Cables climb the outside of a machine's left upright, a steel plate 12.7 mm thick, and must be hidden and protected from the base up to the bridge. Taking the upright's front edge as y = 0 and heights from the bench, the plate is 122 mm deep; above 385 mm it widens forward, above 490 mm backward, and it ends at 668 mm. Cleats on its outer face stand out 10.5 mm, the machine's outside lies 12.3 mm from that face, and the base's side is open to the cables below 150 mm. M4 threads wait in the middle of the plate's edges, in front at 184 and 365 mm and behind at 184, 320 and 470 mm, the one at 320 also holding a hose clip; knocks are the only load, and 300 left-hand pieces are built yearly.

Between the cleats and the outside there are 1.8 mm, so the cover must be thin. Steel sheet of 1.21 mm leaves 0.6 mm over the cleats. DC01 is laser-cut, folded and powder coated.

The section is a U that grips the upright from outside. Its two legs lie on the plate's edges and take the screws there, so no head stands out from the machine's side. The legs stop 0.5 mm short of the upright's inner face.

Where the upright widens, the legs would collide with it. They are cut back to the plate's outer face, from 379 mm upward in front and from 484 mm behind, 6 mm below each knee.

A folded tab closes the top, level with the upright. The bottom at 150 mm stays open for the cables. The whole duct comes off sideways after five screws.

The part in FreeCAD (millimetres):

```python
"""Left duct. x = 0 is the machine's middle and z = 0 the bench; the upright's front edge, the brief's y = 0, lies at y = 560 here."""

import math
import FreeCAD as App
import Part
from FreeCAD import Vector

FRONT = Vector(0, -1, 0)
BACK = Vector(0, 1, 0)
SKIN = 1.21
PLATE = 12.7
CLEARANCE = 4.5  # M4

BASE_HALF = 355
CORE = 330
POST_Y = (560, 682)
POST_Z = (50, 668)
POST_KNEE = 385
POST_HEEL = 490
DUCT_Z = 150
DUCT_FRONT_FIX = [Vector(CORE + PLATE / 2, POST_Y[0], z) for z in (184, 365)]  # right side
DUCT_REAR_FIX = [Vector(CORE + PLATE / 2, POST_Y[1], z) for z in (184, 470)]
DUCT_CLIP_FIX = [Vector(CORE + PLATE / 2, POST_Y[1], 320)]  # behind the right duct


def outline(corners):
    """A face through corners (x, y, z) or (x, y, z, radius)."""
    points = [Vector(*c[:3]) for c in corners]
    bends = []
    for i, corner in enumerate(corners):
        point = points[i]
        if len(corner) == 3:
            bends.append([point])
            continue
        radius = corner[3]
        a = (points[i - 1] - point).normalize()
        b = (points[(i + 1) % len(points)] - point).normalize()
        half = a.getAngle(b) / 2
        start = point + a * (radius / math.tan(half))
        middle = point + (a + b).normalize() * (radius / math.sin(half) - radius)
        end = point + b * (radius / math.tan(half))
        bends.append([start, middle, end])
    edges = []
    for i, bend in enumerate(bends):
        edges.append(Part.LineSegment(bends[i - 1][-1], bend[0]).toShape())
        if len(bend) == 3:
            edges.append(Part.Arc(*bend).toShape())
    return Part.Face(Part.Wire(edges))


def block(xs, ys, zs):
    return Part.makeBox(xs[1] - xs[0], ys[1] - ys[0], zs[1] - zs[0], Vector(xs[0], ys[0], zs[0]))


def duct():
    """The right cable duct, over the outside of its upright."""
    front, rear, top = POST_Y[0] - SKIN, POST_Y[1] + SKIN, POST_Z[1]
    edge, inside = CORE + 0.5, BASE_HALF - SKIN
    channel = outline([
        (edge, front, DUCT_Z),
        (BASE_HALF, front, DUCT_Z, 2 * SKIN),
        (BASE_HALF, rear, DUCT_Z, 2 * SKIN),
        (edge, rear, DUCT_Z),
        (edge, POST_Y[1], DUCT_Z),
        (inside, POST_Y[1], DUCT_Z, SKIN),
        (inside, POST_Y[0], DUCT_Z, SKIN),
        (edge, POST_Y[0], DUCT_Z),
    ]).extrude(Vector(0, 0, top - 3 - DUCT_Z))

    lip_x, lip_y = CORE + PLATE + 0.3, front + 2.5
    lip = outline([
        (BASE_HALF, lip_y, top - 3),
        (BASE_HALF, lip_y, top, 2 * SKIN),
        (lip_x, lip_y, top),
        (lip_x, lip_y, top - SKIN),
        (inside, lip_y, top - SKIN, SKIN),
        (inside, lip_y, top - 3),
    ]).extrude(Vector(0, rear - front - 5, 0))
    part = channel.fuse(lip).removeSplitter()

    cuts = [
        block((CORE, lip_x), (front, POST_Y[0]), (POST_KNEE - 6, top)),
        block((CORE, lip_x), (POST_Y[1], rear), (POST_HEEL - 6, top)),
    ]
    for points, way in ((DUCT_FRONT_FIX, FRONT), (DUCT_REAR_FIX, BACK), (DUCT_CLIP_FIX, BACK)):
        # start inside the duct and run out through the skin
        cuts += [Part.makeCylinder(CLEARANCE / 2, SKIN + 2, p - way, way) for p in points]
    return part.cut(cuts).removeSplitter()


result = duct().mirror(Vector(0, 0, 0), Vector(1, 0, 0))
Part.show(result)
```
